Two solenoid valves of 15 g each lie side by side in a cradle that stops them sideways but not upward or endways; one part must do both for the pair. Each valve is 24 mm long, 13 mm wide and 15 mm high, and their long axes are 16 mm apart. Measure from the point midway between them, level with the tops of two screw bosses. The bosses stand 17.8 mm to each end and take 2.2 mm screws, and the valves' upper faces lie 16.5 mm up. A 6 mm air tube leaves both ends of each valve on its axis, 9 mm up. Each valve has a 4 mm vent spout on top. The pump's face stands 26 mm from the datum at one end. The case needs 50,000 sets a year.

The valves leave a 3 mm gap between them, and their tubes leave 10 mm. A single bridge along that gap can hold both valves and pass between the tubes. I make it 7.4 mm wide: it rests on 2.2 mm of each valve, clears the tubes by 1.3 mm a side and passes the vent spouts by 2.3 mm.

The bridge's two legs stand 0.3 mm off the valves' ends and act as end stops. Each leg turns out into an ear with a 2.4 mm hole over its boss. The whole part is one 2 mm strip, about 43 mm long, with rounded bends, so it fills and cools evenly when injection moulded in ABS. The mould parts along the middle of the width, and one slide forms both screw holes.

The model, in build123d:

```python
"""Valve clamp. Lies along the gap between the two valves, and holds both in their cradle. Its origin is midway between the valves, 9 mm below the tops of the screw bosses"""

from build123d import *

DRAFT = 1
WALL = 2
BOARD_HOLE_D = 2.4
AIR_Z = 18
FOAM_T = 2
FOAM_SQUEEZE = 0.3 * FOAM_T
SOLENOID_X, SOLENOID = 0, (24, 13, 15)
CELL_AT, CELL_D, CELL_L = (-2, -26.5, 13), 18.6, 68
EAR_L = 7
EAR_Z = 9
END_PLAY = 0.3
STRAPS = {"Cell clamp": (CELL_AT[:2], CELL_L, CELL_AT[2] + CELL_D / 2 + FOAM_T - FOAM_SQUEEZE, 10), "Valve clamp": ((SOLENOID_X + SOLENOID[0] / 2, 0), SOLENOID[0], AIR_Z + SOLENOID[2] / 2, 7.4)}


def strap_screws(name):
    (x, y), long, _, _ = STRAPS[name]
    return [(x + way * (long / 2 + END_PLAY + WALL + EAR_L / 2), y) for way in (-1, 1)]


name = "Valve clamp"

(x, y), long, high, wide = STRAPS[name]
leg, ear, top = (long + WALL) / 2 + END_PLAY, EAR_Z + WALL / 2, high + WALL / 2
end = leg + WALL / 2 + EAR_L
with BuildPart() as clamp:
    with BuildSketch(Plane.XZ):
        with BuildLine():
            FilletPolyline((-end, ear), (-leg, ear), (-leg, top), (leg, top), (leg, ear), (end, ear), radius=0.75 * WALL)
        trace(line_width=WALL)
    extrude(amount=wide / 2, both=True, taper=DRAFT / 1.5)
    with Locations(*[(at - x, 0, ear) for at, _ in strap_screws(name)]):
        Cylinder(BOARD_HOLE_D / 2, 2 * WALL, mode=Mode.SUBTRACT)

result = clamp.part
```
